- A hose reel is wound by a crank with a turning hand grip. This part carries the grip on the crank's arm.
- Datum: the arm's outer face.
- Below it the plastic arm has a boss 17 mm across and 18 mm deep. Its bore is 10.1 mm at the face and widens inward. A 4.1 mm hole crosses it 10 mm down.
- The grip is a plastic tube, 76 mm long, with a bore of 10.4 mm at the arm and 11.7 mm at the far end. It must spin freely and stay on.
- Hand force: 44 N sideways, at worst at the grip's outer end.
- Wet hands touch the outer end.
- 60,000 a year.

With 44 N at the far end this is a small cantilever, and its weak point is where a cross pin goes through. The section there has a modulus of about 40 mm³. Even if the boss gave no support ahead of the pin, 44 N x 87 mm would make about 96 MPa. A 10 mm shank of cold-headed C10C has ample reserve, and it fits the bore.

The shank reaches 17 mm into the boss. A 4 mm hole 10 mm below the face takes a spring pin, which stops the spindle from turning or pulling out.

Under the head there are 77 mm for the 76 mm grip, so it spins with 1 mm of play. The 22 mm head covers the grip's 11.7 mm mouth and is domed, because palms rub on it.

Heading forms shank and head together, and the hole is drilled afterwards. Zinc plating keeps off rust.

The model, in CadQuery:

```python
"""Grip spindle."""

import cadquery as cq

GRIP_LENGTH = 76
SPINDLE_D = 10
SPINDLE = [(0, -17), (9, -17), (SPINDLE_D, -16.5), (SPINDLE_D, GRIP_LENGTH + 1), (22, GRIP_LENGTH + 1), (22, GRIP_LENGTH + 3), (17, GRIP_LENGTH + 6), (8, GRIP_LENGTH + 7.5), (0, GRIP_LENGTH + 7.5)]

spindle = (
    cq.Workplane("XZ")
    .polyline([(d / 2, z) for d, z in SPINDLE])
    .close()
    .revolve(360, (0, 0, 0), (0, 1, 0))
)
bore = cq.Workplane("YZ", origin=(0, 0, -10)).circle(4 / 2).extrude(6, both=True)

result = spindle.cut(bore)
```
